This is the running surface of the small rollers round a mecanum wheel. It works on indoor concrete, vinyl and metal thresholds, and wears.

- The wheel must roll as a true circle of 76 mm radius. Sixteen rollers stand round it, their middles 67.5 mm from its axis, slanted 45° to it.
- Each tread is fixed for life to an aluminium core, 10 mm across and 42 mm long, with two grooves 2 mm wide and 0.5 mm deep, 12 mm either side of the middle.
- A cover passes 9.5 mm from the roller's axis.
- One roller may carry the wheel's whole 200 N, and be pushed along its axis with 170 N.

64 go into each robot, 19,200 a year.

It needs grip, toughness against metal edges and a cheap cycle at 19,200 a year. TPU injected round the core in a two-part mould gives all three, and fixing it to the core takes no extra step.

The wheel's circle sets the barrel. At the middle the radius is 76 − 67.5 = 8.5 mm, so 17 mm across. The ends touch the floor from a point about 20 mm along the roller's 45° axis. That point is 68.97 mm from the wheel's axis, which leaves 7.03 mm, or about 6.95 mm measured square to the roller: 13.9 mm across. An arc joins the three points. The cover stays 1 mm clear.

That leaves 3.5 mm of TPU at the middle and just under 2 mm at the ends, which will wear through first.

The melt fills the core's two grooves and forms ribs, so the tread can't creep along the core even if the bond fails: 170 N over two rings of π × 10 × 2 mm is 1.4 MPa of shear.

CAD program (CadQuery, mm):

```python
"""Roller tread."""

import cadquery as cq

ROLLER_D, ROLLER_END_D, ROLLER_L = 17, 13.9, 42
CORE_D = 10
CORE_GROOVE_D = 9
CORE_GROOVE_W = 2
CORE_GROOVES = (-12, 12)

tread = (
    cq.Workplane("XZ")
    .moveTo(ROLLER_END_D / 2, -ROLLER_L / 2)
    .threePointArc((ROLLER_D / 2, 0), (ROLLER_END_D / 2, ROLLER_L / 2))
    .lineTo(CORE_D / 2, ROLLER_L / 2)
    .lineTo(CORE_D / 2, -ROLLER_L / 2)
    .close()
    .revolve(360, (0, 0, 0), (0, 1, 0))
)

ribs = (
    cq.Workplane("XZ")
    .pushPoints([(CORE_GROOVE_D / 2 + CORE_GROOVE_W / 2, z) for z in CORE_GROOVES])
    .rect(CORE_GROOVE_W, CORE_GROOVE_W)
    .revolve(360, (0, 0, 0), (0, 1, 0))
)  # keyed into the core

result = tread.union(ribs)
```
